The moving jaw of a bar clamp is a vertical steel plate, 202 mm wide. It needs a forward extension at its lower edge to carry the parts that bite into the bar.

Datum: the jaw's front face, its centreline and its lower edge. Two hardened toothed grippers are bought: 20 × 20 mm, 12 mm thick, each with one M5 screw through its middle. Their centres lie 36 mm to each side and 10 mm above the lower edge. Their teeth must end 45 mm in front of the jaw and be the first thing that the bar meets. A crooked bar can bear on one of them alone, so each is pushed back with up to 3 kN, and also dragged down by the bar's weight.

Nothing may hang below the lower edge, where the cart's deck is. Across the tool, 360 mm is free. Twenty a year.

Thrust runs straight back into the jaw, so a flat bar of plate on its lower edge is enough. It is laser-cut from 15.88 mm S355, 44 mm deep and 328 mm long, and welded to the jaw.

Each gripper sits in a seat milled 11 mm into the front edge. The floor, 33 mm from the jaw, takes the thrust directly. The 12 mm gripper then stands 1 mm proud, so the bar meets teeth and not the plate. The seats are 20.2 mm wide: their sides stop a gripper from turning on its single screw, with 0.2 mm to let it in.

An M5 thread, 12 mm deep, lies 10 mm up, on the gripper's centre. Seats and threads are cut after welding, so both grippers end on one line. The long cut edges get a 0.3 mm chamfer.

The model, in build123d:

```python
"""Foot."""

from build123d import *

X = Vector(1, 0, 0)
UP = (Align.CENTER, Align.CENTER, Align.MIN)
T_5_8 = 15.88
BREAK = 0.3  # chamfer on the cut edges of pieces too long for the tumbler
CORNER = 2  # radius at the corners of cut plates
M4, M5, M6, M8, M10, M12, M14, M16 = (4, 0.7), (5, 0.8), (6, 1), (8, 1.25), (10, 1.5), (12, 1.75), (14, 2), (16, 2)  # diameter, pitch
M14_FINE = (14, 1)
G18, G14 = (9.73, 0.907), (13.16, 1.337)  # ISO 228 threads G1/8 and G1/4: diameter, pitch
TAP_DRILL = {M4: 3.3, M5: 4.2, M6: 5, M8: 6.8, M10: 8.5, M12: 10.2, M14: 12, M16: 14, M14_FINE: 13, G18: 8.8, G14: 11.8}
TAP_DEPTH = {M4: 11, M5: 12, M6: 14}  # blind threads
FOOT_W, FOOT_L = 44, 328
GRIPPER_W = 20
GRIPPER_T = 12
GRIPPER_Y = 36
GRIPPER_PROUD = 1
GRIPPER_PLAY = 0.2
FOOT_NECK = FOOT_W + GRIPPER_PROUD - GRIPPER_T


def hole(at, along, d, depth, lead=0.0):
    """A plain hole from a point on a face; lead, if given, chamfers its mouth."""
    with Locations(Plane(Vector(at), z_dir=along)):
        Cylinder(d / 2, depth, align=UP, mode=Mode.SUBTRACT)
        if lead:
            Cone(d / 2 + lead, d / 2, lead, align=UP, mode=Mode.SUBTRACT)


def drill_depth(thread, depth):
    """A blind tapped hole is drilled two pitches deeper than its thread."""
    return round(depth + 2 * thread[1], 1)


def tapped(at, along, thread, depth):
    hole(at, along, thread[0], depth)
    hole(at, along, TAP_DRILL[thread], drill_depth(thread, depth))


def block(x0, x1, y0, y1, z0, z1, mode=Mode.ADD):
    with Locations((x0, y0, z0)):
        Box(x1 - x0, y1 - y0, z1 - z0, align=Align.MIN, mode=mode)


def foot_outline():
    with BuildSketch() as outline:
        RectangleRounded(FOOT_W, FOOT_L, CORNER, align=(Align.MAX, Align.CENTER))
    return outline.sketch


seat_w = GRIPPER_W + GRIPPER_PLAY
with BuildPart() as foot:
    extrude(foot_outline(), amount=T_5_8)
    chamfer(foot.edges().filter_by(Plane.XY), BREAK)
    for y in (-GRIPPER_Y, GRIPPER_Y):
        block(-FOOT_W, -FOOT_NECK, y - seat_w / 2, y + seat_w / 2, 0, T_5_8, Mode.SUBTRACT)
        tapped((-FOOT_NECK, y, GRIPPER_W / 2), X, M5, TAP_DEPTH[M5])

result = foot.part
```
